A walking robot turns its hips and knees with a rotary drive that pushes and pulls a link. This part joins the drive to the link. Distances run along the drive's axis from its output face.

- Output face: six M4 threads on a 44 mm circle, and two opposite 4 mm dowels on that circle, midway between screws, standing 6 mm out.
- The face looks through a 69 mm hole in a fixed wall. The wall's outer face is at 5 mm and must not be touched.
- The link has a 16 mm bush, 8 mm wide, centred 30 mm off the axis. It lies from 7.75 to 15.75 mm and sweeps across the whole face.
- Another part passes at 16 mm.
- Free radius beyond the wall: 46 mm.
- Peak torque 147 N m both ways; up to 8.8 kN on the bush.
- 80 a year.

The load turns on the link's journal, so I make journal and disc in one piece. A pressed-in pin would have only 7.5 mm of plate to hold it. The part is turned from 42CrMo4 bar, the 16 mm pin is milled, and then it is hardened and ground for the bush. At 8.8 kN, acting 4.25 mm from the root, it bends with 37 N m, or 93 MPa.

The disc is 68 mm where it passes the wall's hole. The pin reaches 38 mm from the axis, so beyond the wall the disc widens to 80 mm to carry its whole root, and runs 0.3 mm clear of the wall. The link sweeps 0.25 mm above the face, which is why the six M4 screws are countersunk. Two 4.02 mm holes slip over the dowels. A 30 mm bore takes out 42 g.

The part in OpenSCAD (millimetres):

```openscad
// Crank.

$fn = 180;

PIN_PLAY = 0.02;
CLEARANCE = 4.5;  // hole for an M4 screw
SUNK_HEAD = 2.24;  // ISO 10642: head diameter over thread diameter

OUTPUT_CIRCLE = 44;
OUTPUT_FACE = 1;
OUTPUT_SCREW = 4;
DRIVE_SEAT = 6;
CRANK_D = 68;
CRANK_RIM = 80;
CRANK_BORE = 30;
CRANK_T = 7.5;
CRANK_R = 30;
LINK_PIN = 16;
LINK_T = 8;
LINK_GAP = 0.25;
LINK_CHAMFER = 0.3;
eps = 0.01;

function polar(r, angle) = [r * cos(angle), r * sin(angle)];

function bolt_circle(d, count, start = 0) =
    [for (k = [0 : count - 1]) polar(d / 2, start + 360 * k / count)];

// Revolves a profile of (radius, y) about each of the places in the XZ plane.
module turn(profile, at = [[0, 0]]) {
    for (place = at)
        translate([place[0], 0, place[1]])
            rotate([-90, 0, 0])
                rotate_extrude()
                    polygon(profile);
}

// Holes through the crank's full thickness.
module holes(places, d) {
    turn([[0, -eps], [d / 2, -eps], [d / 2, CRANK_T + eps], [0, CRANK_T + eps]], places);
}

// Clearance holes, countersunk for ISO 10642.
module sunk(places, m, face) {
    rim = SUNK_HEAD * m / 2;
    r = CLEARANCE / 2;
    turn([
        [0, -eps], [r, -eps], [r, face - (rim - r)],
        [rim, face], [rim, face + eps], [0, face + eps]
    ], places);
}

// A link's pin, in one piece with its crank or lever.
module journal(place, root) {
    tip = root + LINK_GAP + LINK_T;
    r = LINK_PIN / 2;
    turn([
        [0, root - 1], [r, root - 1], [r, tip - LINK_CHAMFER],
        [r - LINK_CHAMFER, tip], [0, tip]
    ], [place]);
}

module crank() {
    rim = DRIVE_SEAT - OUTPUT_FACE + 0.3;
    difference() {
        union() {
            turn([
                [0, 0], [CRANK_D / 2, 0], [CRANK_D / 2, rim],
                [CRANK_RIM / 2, rim], [CRANK_RIM / 2, CRANK_T], [0, CRANK_T]
            ]);
            journal([CRANK_R, 0], CRANK_T);
        }
        sunk(bolt_circle(OUTPUT_CIRCLE, 6, 30), OUTPUT_SCREW, CRANK_T);
        holes(bolt_circle(OUTPUT_CIRCLE, 2, 60), OUTPUT_SCREW + PIN_PLAY);
        holes([[0, 0]], CRANK_BORE);
    }
}

crank();
```
